This bracket hangs a gearmotor and a wheel bearing under a robot's deck. The datum is the point on the axle line in the gearmotor's mounting face; x points outward, z up.

- Deck: underside at z = 27.5, edge at x = 3. M5 screws come from above at x −9 and −39, y ±15.
- Gearmotor: 29 mm square, on the inward side, with M3 threads on a 23 mm square and a 20 mm pilot 1.5 mm high.
- Bearing housing: 45 mm across, flat on the bracket's outer face. Its M3 threads are at y ±7, z ±18. The bracket also backs the bearing's outer ring, 22.2 to 24 mm across; the inner ring, up to 18.6 mm, must turn free.

The wheel pushes up with 66 N at x = 45.5 and sideways with 24 N at the floor, z = −50. Stay above z = −30. Indoor use; 2,000 a year.

Two faces at a right angle, one against the deck and one across the axle, are what stock angle already gives. I saw 50 mm lengths from 50 × 50 × 3 angle in 6063-T6, mill the holes and anodise it black. The lower edge ends at z = −22.5.

The corner carries 66 × 44 + 24 × 74.5 = 4,700 N mm on 50 × 3²/6 = 75 mm³, or 63 N/mm².

A 20 mm bore takes the gearmotor's pilot. It clears the turning inner ring and leaves metal behind the outer one. The motor screws lie under the bearing housing, so they are countersunk from the outer face. The housing's screws pass through 3.4 mm holes.

Only 10 mm remains between foot and gearmotor. The foot therefore has 6.4 mm holes for pressed-in M5 nuts, and no spanner is needed there.

The part in build123d (millimetres):

```python
"""Motor bracket. A length of 50 x 50 x 3 angle. Origin on the axle, in the face that the gearmotor bears on; +x is outward."""

from build123d import *

WHEEL_D = 100
AXLE_Z = WHEEL_D / 2
DECK_W = 200
DECK_T = 2.5
DECK_TOP = 80
DECK_UNDER = DECK_TOP - DECK_T
CLEAR = {3: 3.4, 4: 4.5, 5: 5.5}  # clearance holes, ISO 273 medium
CLINCH = {3: (4.2, 6.3, 1.5), 4: (5.4, 7.9, 2), 5: (6.4, 8.7, 2)}  # self-clinching nuts: hole, body, height
FOOT_PITCH, FOOT_MARGIN = 30, 12  # four M5 on a square
FOOT_X = DECK_W / 2 - FOOT_MARGIN - FOOT_PITCH / 2
ANGLE_LEG, ANGLE_T, BRACKET_L = 50, 3, 50
MOUNT_X = DECK_W / 2 - ANGLE_T  # the face that the gearmotor is screwed to
BRACKET_RISE = DECK_UNDER - AXLE_Z
PILOT_D = 20
MOTOR_PITCH = 23  # four countersunk M3 on a square
CSK_D = 6.8
BOSS_PITCH = (14, 36)  # four M3 above and below the gearhead
EDGE = 0.4  # lead-ins and broken edges


def grid(dx, dy, at=(0, 0)):
    return [(at[0] + i * dx / 2, at[1] + j * dy / 2) for i in (-1, 1) for j in (-1, 1)]


BRACKET_FOOT_HOLES = grid(FOOT_PITCH, FOOT_PITCH, (FOOT_X - MOUNT_X, 0))

top, outer = BRACKET_RISE, Plane.YZ.offset(ANGLE_T)
with BuildPart() as bracket:
    with BuildSketch(Plane.XZ):
        with Locations((ANGLE_T, top)):
            Rectangle(ANGLE_LEG, ANGLE_T, align=(Align.MAX, Align.MAX))
            Rectangle(ANGLE_T, ANGLE_LEG, align=(Align.MAX, Align.MAX))
    extrude(amount=BRACKET_L / 2, both=True)
    with Locations(outer):
        Hole(PILOT_D / 2, ANGLE_T)
        with GridLocations(MOTOR_PITCH, MOTOR_PITCH, 2, 2):
            CounterSinkHole(CLEAR[3] / 2, CSK_D / 2, ANGLE_T, 90)
        with GridLocations(*BOSS_PITCH, 2, 2):
            Hole(CLEAR[3] / 2, ANGLE_T)
    with Locations(*[(x, y, top) for x, y in BRACKET_FOOT_HOLES]):
        Hole(CLINCH[5][0] / 2, ANGLE_T)
    chamfer([e for e in bracket.edges().filter_by(GeomType.CIRCLE) if abs(e.radius - PILOT_D / 2) < 0.01], EDGE)

result = bracket.part
```
